Please draw the cross member that keeps the two side plates of a robot's wheel fork parallel. The plates are printed plastic, 9 mm thick, with inner faces 68 mm apart, and each has one 5.5 mm hole for it. An M5 x 20 screw with a 1 mm washer comes through each plate from outside.

The holes' common axis lies 87 mm above the floor. The crown of the tyre turns right below, at 80 mm. A belt passes beside the member, with its teeth no nearer than 8 mm to the axis.

Side forces on the wheel, up to 78 N, pass along the member from one plate to the other. Dust and some damp reach it. The batch is 40 a year.

Length is the dimension that matters: 68 mm, faced square at both ends, sets the distance between the plates and keeps them parallel.

Only 7 mm lies between the axis and the tyre. A 10 mm round bar leaves 2 mm of air there and 3 mm to the belt. It also leaves 2.5 mm of metal round an M5 thread, and a ring-shaped face of about 43 mm² against each plate. The 78 N is no load for it.

Through plate and washer, each screw reaches 10 mm into the bar. The threads are 12 mm deep, with 3 mm of drilled room below, so the screws cannot bottom before they clamp.

Bright 6061-T6 bar needs no work on its outside. The lathe only faces, chamfers, drills and taps the ends.

The part in FreeCAD (millimetres):

```python
"""Leg tie: the cross member between the fork's side plates. Its axis is Z here, and its middle is the origin."""

import math
import FreeCAD as App
import Part
from FreeCAD import Vector

BAR_CHAMFER = 0.4  # on turned ends
TAP_DRILL, TAP_ROOM = {3: 2.5, 4: 3.3, 5: 4.2}, 3  # and the drilled depth under a blind thread
DRILL_POINT = math.tan(math.radians(31))  # of a 118 degree drill
LEG_Y = 34
TIE_D, TIE_TAP = 10, 12


def tapped_hole(d, depth):
    """A blind thread down from z = 0, with the drilled room under it."""
    core, floor = TAP_DRILL[d] / 2, depth + TAP_ROOM
    lead = BAR_CHAMFER / 2
    point = core * DRILL_POINT
    mouth = Part.makeCone(d / 2, d / 2 + lead, lead, Vector(0, 0, -lead))
    thread = Part.makeCylinder(d / 2, depth - lead, Vector(0, 0, -depth))
    room = Part.makeCylinder(core, TAP_ROOM, Vector(0, 0, -floor))
    tip = Part.makeCone(0, core, point, Vector(0, 0, -floor - point))
    return mouth.multiFuse([thread, room, tip])


tie = Part.makeCylinder(TIE_D / 2, 2 * LEG_Y, Vector(0, 0, -LEG_Y))
tie = tie.makeChamfer(BAR_CHAMFER, [e for e in tie.Edges if isinstance(e.Curve, Part.Circle)])
for z, angle in ((LEG_Y, 0), (-LEG_Y, 180)):
    place = App.Placement(Vector(0, 0, z), App.Rotation(Vector(1, 0, 0), angle))
    tie = tie.cut(tapped_hole(5, TIE_TAP).transformed(place.toMatrix()))

result = tie.removeSplitter()
Part.show(result)
```
